Outer shell of a toy cat's right foreleg, which holds a wheel drive; 100,000 a year. Datum: x forward, y up from the floor, z outward from the cat's middle (mm).
- Inner shell: seam at z = 27 where y = 54, leaning out 0.14 per mm downward. Its 2.5 dowel stands 3.5 proud at (38, 48). A 1.7 screw comes through it at (66.8, 18.6).
- Shoulder hub: 5 mm post at (44, 58), ending at z = 33.5, takes a 2 mm screw.
- Gear pins, 1.5: (57.9, 22.8), (59.0, 15.7), (66, 8), ending at z = 37, 37.5, 39. Gears reach z = 33.9, 33.9, 37.
- Tyre: 16 across on the last pin, z 34.6 to 37.6.
- Motor: 12 × 10 × 15, axis z = 30.4 through (53.0, 22.1), leaning 8° back, front face 9 up it.
- Load: 13 N backward at the paw; the shoulder slips at 0.23 N m.
- Room: z under 48, y over 3.

The gears need their pins held at both ends, so this shell is half of a gear case as well as a leg. It is moulded in ABS with 1.4 mm walls, thinner at the tyre's well, and everything in it pulls along z.

- Bosses 3.4 mm across hold the pins' ends in 1.55 mm bores and stop 0.15 mm from the gears, so no washers or clips are needed.
- Ribs with saddles seat the motor's can, and a stop at each end fixes the worm's place.
- The tyre's well leaves 0.6 mm round the tyre and 0.5 beside it. A 6.4 mm collar in the well keeps the wheel on its hub. At the front and rear edges of the well's floor, near the sole, only about 0.8 mm of wall is left: this is the shell's weak spot.
- The hub's post enters a 5.2 mm bore by 1.6 mm. Its screw bears on 1.4 mm of plastic at the bottom of a well.
- The dowel's hole and all pin bores have lead-ins, because the shell goes on over every part at once.
- The sole stands 4 mm up at the seam and rises outward by 1° for draft.

The part in CadQuery (millimetres):

```python
"""Fore outer right."""

import cadquery as cq
from math import copysign, cos, dist, pi, radians, sin, sqrt, tan

SHOULDER = (44, 58)


def level(y, x0, x1, near, far, full):
    return (x0, y, x1, y, near, far, full)


FORE_LEG = (level(70.5, 44, 44, 0, 0, 2.2), level(66, 34.5, 52.5, 9.5, 5, 2.2), level(58, 31, 57.5, 13.5, 6.4, 2.2), level(48, 32.5, 59.5, 13.5, 7.8, 2.3),
            level(38, 38, 60, 11, 8.5, 2.5), level(29, 44.5, 62, 8.5, 8.5, 2.6), level(23.5, 48, 64.5, 8, 8.5, 2.7), level(18, 49, 73.5, 8, 9, 2.9),
            level(10, 52, 77.5, 8, 9.5, 3), level(2, 57, 75.5, 5.5, 9, 3), level(-5, 67, 67, 0, 0, 3))
LEG_SEAM, LEG_SEAM_AT, LEG_SPLAY = 27, 54, 0.14  # a leg's seam stands 27 out at a height of 54, and leans out toward the paw


def flow(rows):
    """A closed spline through the ribs, out and back, so that both tips come round. Gives the rib at t (0 to 1)."""
    loop = [*rows, *((r[2], r[3], r[0], r[1], -r[4], -r[5], r[6]) for r in rows[-2:0:-1])]
    steps = [sqrt(dist(a[:6], b[:6])) for a, b in zip(rows, rows[1:])]
    marks = [sum(steps[:i]) for i in range(len(rows))]
    steps, count = steps + steps[::-1], len(loop)
    slopes = [[0] * 7] * count
    for _ in range(25):
        for i in range(count):
            g, h, k = steps[i - 1], steps[i], (i + 1) % count
            slopes[i] = [(3 * (h * (p - a) / g + g * (b - p) / h) - h * m - g * n) / (2 * (g + h)) for a, p, b, m, n in zip(loop[i - 1], loop[i], loop[k], slopes[i - 1], slopes[k])]

    def rib_at(t):
        i = min(sum(mark <= t * marks[-1] for mark in marks), len(rows) - 1) - 1
        h = steps[i]
        u = (t * marks[-1] - marks[i]) / h
        return [(1 + 2 * u) * (1 - u) ** 2 * a + u * (1 - u) ** 2 * h * m + u * u * (3 - 2 * u) * b + u * u * (u - 1) * h * n for a, b, m, n in zip(loop[i], loop[i + 1], slopes[i], slopes[i + 1])]
    return rib_at


fore_rib = flow(FORE_LEG)


def leg_seam(y):
    return LEG_SEAM + LEG_SPLAY * (LEG_SEAM_AT - y)


THIN_WALL = 1.4
LIMB_SINK = 0.6
DRAFT, WELL_DRAFT, SHUT_OFF = 1, 0.7, 3  # the last on the sides of notches and slits, where the mould shuts steel on steel
PLAY = 0.1
LEAD_IN = 0.4
CLEAR = 2.2
WELL = 4
SMALL_PILOT = 1.35
SMALL_BOSS = 3.7
SPIGOT = 1.6  # a boss enters its mate so far
RIB = 1.1
SOLE = 4
HUB_POST = 5
HUB_END = 33.5
FORE_PAW_SCREW = (66.8, 18.6)
FORE_DOWEL, DOWEL_HIGH = (38, 48), 3.5  # it enters the outer shell before the gears' pins do, except the idler's, which is 0.35 ahead of it
FRONT_WHEEL = (66, 8)
TYRE_D = 16
TYRE_Z = (34.6, 37.6)
TYRE_ROOM = (0.6, 0.5)  # round the tyre, which its rim stretches by 0.12, and beside it
LEG_PIN, LEG_PIN_LENGTH, PIN_BOSS = 1.5, 10, 3.4
FINE_MODULE = 0.4
PINION_TEETH = 10
LEG_WORM_D = 3.6
LEG_WORM_TEETH = 16
IDLER_TEETH = 26
WHEEL_TEETH = 26
LEG_MOTOR_Z, LEG_MOTOR_LEAN, LEG_MOTOR_FACE = 30.4, 8, 9
LEG_MOTOR_SIZE = (12, 10, 15)
LEG_MOTOR_BOSS = (4, 1)
LEG_GEAR_Z = (31.9, 33.9)
RATCHET_END = 37
WHEEL_COLLAR = 6.4


def polar(origin, reach, angle):
    return (origin[0] + reach * cos(radians(angle)), origin[1] + reach * sin(radians(angle)))


IDLER = polar(FRONT_WHEEL, FINE_MODULE * (WHEEL_TEETH + IDLER_TEETH) / 2, 132)
LEG_WORM_WHEEL = polar(IDLER, FINE_MODULE * (IDLER_TEETH + PINION_TEETH) / 2, 99)
LEG_WORM = polar(LEG_WORM_WHEEL, (FINE_MODULE * LEG_WORM_TEETH + LEG_WORM_D) / 2, 180 + LEG_MOTOR_LEAN)
LEG_PINS = ((LEG_WORM_WHEEL, 27, LEG_GEAR_Z[1]), (IDLER, 27.5, LEG_GEAR_Z[1]), (FRONT_WHEEL, 29, RATCHET_END))  # place, inner end, outer face of its gear
PEG = 2.6


def skin_point(t, turn, depth=0):
    """The point of rib t at the angle turn (0 to pi, from seam to seam), depth under the skin."""
    def point(t, turn):
        x0, y, x1, _, crown, _, full = fore_rib(t)
        reach = (abs(cos(turn)) ** full + abs(sin(turn)) ** full) ** (-1 / full)
        u, high = (1 + reach * cos(turn)) / 2, crown * reach * sin(turn)
        return cq.Vector(x0 + (x1 - x0) * u, y, high - LIMB_SINK + leg_seam(y))
    if not depth:
        return point(t, turn)
    inward = (point(t + 1e-4, turn) - point(t - 1e-4, turn)).cross(point(t, turn + 1e-3) - point(t, turn - 1e-3)).normalized()
    return point(t, turn) + inward * depth


def skin(depth=0, ribs=36, across=14):
    """The outer half of the leg, depth under its skin. Its widest line is sunk behind the seam, which gives the rim its draft."""
    first = 1e-5 * 0.35 * LIMB_SINK / max(fore_rib(1e-5)[4:6])
    last = 1 - 1e-5 * 0.35 * LIMB_SINK / max(fore_rib(1 - 1e-5)[4:6])
    sections = []
    for k in range(ribs):
        t = first + (last - first) * k / (ribs - 1)
        points = [skin_point(t, pi * j / across, depth) for j in range(across + 1)]
        if k in (0, ribs - 1):
            end = cq.Plane(points[0], normal=(points[-1] - points[0]).cross(cq.Vector(0, 0, 1)))
            points = [p.projectToPlane(end) for p in points]
        rise = [cq.Vector(0, 0, (points[1] - points[0]).z), cq.Vector(0, 0, (points[-1] - points[-2]).z)]
        arch = cq.Edge.makeSpline(points, tangents=rise, parameters=list(range(across + 1)), scale=False)
        sections.append(cq.Wire.assembleEdges([arch, cq.Edge.makeLine(points[-1], points[0])]))
    return cq.Solid.makeLoft(sections)


def taper(at, d, z0, z1, draft=DRAFT):
    """A boss or hole along Z with draft: d across at z0, growing toward z1."""
    high = abs(z1 - z0)
    return cq.Solid.makeCone(d / 2, d / 2 + high * tan(radians(draft)), high, cq.Vector(*at, z0), cq.Vector(0, 0, z1 - z0))


def spigot(at, d, z0, z1, draft=DRAFT):
    """A boss or peg like taper, with a lead-in at its tip z0."""
    way = copysign(1, z1 - z0)
    neck, root = (d / 2 + high * tan(radians(draft)) for high in (LEAD_IN, abs(z1 - z0)))
    return (
        cq.Workplane("XZ", origin=(*at, 0))
        .polyline([(0, z0), (neck - LEAD_IN, z0), (neck, z0 + way * LEAD_IN), (root, z1), (0, z1)])
        .close()
        .revolve(360, (0, 0), (0, 1))
    )


def blade(x, long, thick, z0, z1):
    """A rib or pocket along Z with draft: long by thick at z0, growing toward z1."""
    way, high = copysign(1, z1 - z0), abs(z1 - z0)
    grow = high * tan(radians(DRAFT))
    return cq.Workplane(cq.Plane((x, 0, z0), (1, 0, 0), (0, -way, 0))).wedge(
        long, high, thick, -grow, -grow, long + grow, thick + grow, centered=(True, False, True)
    )


def rod(at, d, z0, z1):
    return cq.Workplane("XY", origin=(*at, z0)).circle(d / 2).extrude(z1 - z0)


def lead_in(at, d, mouth):
    """The countersink of a bore."""
    return taper(at, d, mouth + LEAD_IN, mouth, 45)


def below(plane):
    """All the room under a plane, to trim a form with."""
    return cq.Workplane(plane).rect(400, 400).extrude(-100)


LEG_PARTING = cq.Plane((0, LEG_SEAM_AT, LEG_SEAM), (1, 0, 0), (0, LEG_SPLAY, 1))


def leg_form(depth=0):
    """The outer shell of a right leg. The sole rises away from the seam by one degree."""
    sole = cq.Plane((0, SOLE + depth, leg_seam(SOLE)), (1, 0, 0), (0, 1, -tan(radians(1))))
    return cq.Workplane(obj=skin(depth)).cut(below(sole))


def motor_cradle():
    """Two saddles for the wheel motor's can, and a stop at each end of it."""
    wide, flats, long = LEG_MOTOR_SIZE
    start, end = LEG_MOTOR_Z - 5, LEG_MOTOR_Z + 14
    cradle = cq.Workplane()
    for place in (3, long - 3):
        x = LEG_MOTOR_FACE + place
        cradle = cradle.union(blade(x, RIB, 32, start, end))
        cradle = cradle.cut(blade(x, 3, wide + PLAY, LEG_MOTOR_Z + (flats + PLAY) / 2, start - 1))
    for place, slot in ((-RIB / 2 - 0.15, LEG_MOTOR_BOSS[0] + PLAY), (long + RIB / 2 + 0.15, LEG_MOTOR_BOSS[0] + 1)):
        x = LEG_MOTOR_FACE + place
        cradle = cradle.union(blade(x, RIB, 7.5 if place > 0 else 32, start, end))
        cradle = cradle.cut(blade(x, 3, slot, LEG_MOTOR_Z + slot / 2, start - 1))
    # its X runs up the wheel motor from the mesh
    return cradle.rotate((0, 0, 0), (0, 0, 1), 90 + LEG_MOTOR_LEAN).translate((*LEG_WORM, 0))


far, paw, thigh = LEG_SEAM + 18, leg_seam(FORE_PAW_SCREW[1]), leg_seam(FORE_DOWEL[1])

ribs = (
    motor_cradle()
    .union(taper(FRONT_WHEEL, WHEEL_COLLAR, TYRE_Z[1] + 0.15, far))  # keeps the wheel on its gear's hub
    .union(taper(SHOULDER, HUB_POST + 2.4, HUB_END - SPIGOT, far))
    .union(taper(FORE_PAW_SCREW, SMALL_BOSS, paw - SPIGOT, far))
    .union(taper(FORE_DOWEL, PEG + 2.2, thigh + LEAD_IN, far))
)
for at, _, face in LEG_PINS:
    ribs = ribs.union(taper(at, PIN_BOSS, face + 0.15, far))

# The room for a tyre
wheel_well = spigot(FRONT_WHEEL, TYRE_D + 2 * TYRE_ROOM[0], TYRE_Z[1] + TYRE_ROOM[1], leg_seam(SOLE) - 2, SHUT_OFF)
room = leg_form(THIN_WALL).union(wheel_well).cut(ribs)

half = leg_form().cut(below(LEG_PARTING)).cut(room)
for at, start, face in LEG_PINS:
    half = half.cut(rod(at, LEG_PIN + PLAY / 2, start - PLAY, start + LEG_PIN_LENGTH + PLAY))
    half = half.cut(lead_in(at, LEG_PIN + PLAY / 2, face + 0.15))

result = (
    half
    .cut(taper(SHOULDER, WELL, HUB_END + THIN_WALL, far, WELL_DRAFT))
    .cut(rod(SHOULDER, CLEAR, HUB_END - 1, HUB_END + 2))
    .cut(rod(SHOULDER, HUB_POST + 2 * PLAY, HUB_END - SPIGOT, HUB_END))
    .cut(lead_in(SHOULDER, HUB_POST + 2 * PLAY, HUB_END - SPIGOT))
    .union(spigot(FORE_PAW_SCREW, SMALL_BOSS, paw - SPIGOT, paw + 1))
    .cut(rod(FORE_PAW_SCREW, SMALL_PILOT, paw - SPIGOT, paw + 3))
    .cut(rod(FORE_DOWEL, PEG + PLAY, thigh, thigh + 2 * DOWEL_HIGH))
    .cut(lead_in(FORE_DOWEL, PEG + PLAY, thigh + LEAD_IN))
)
```
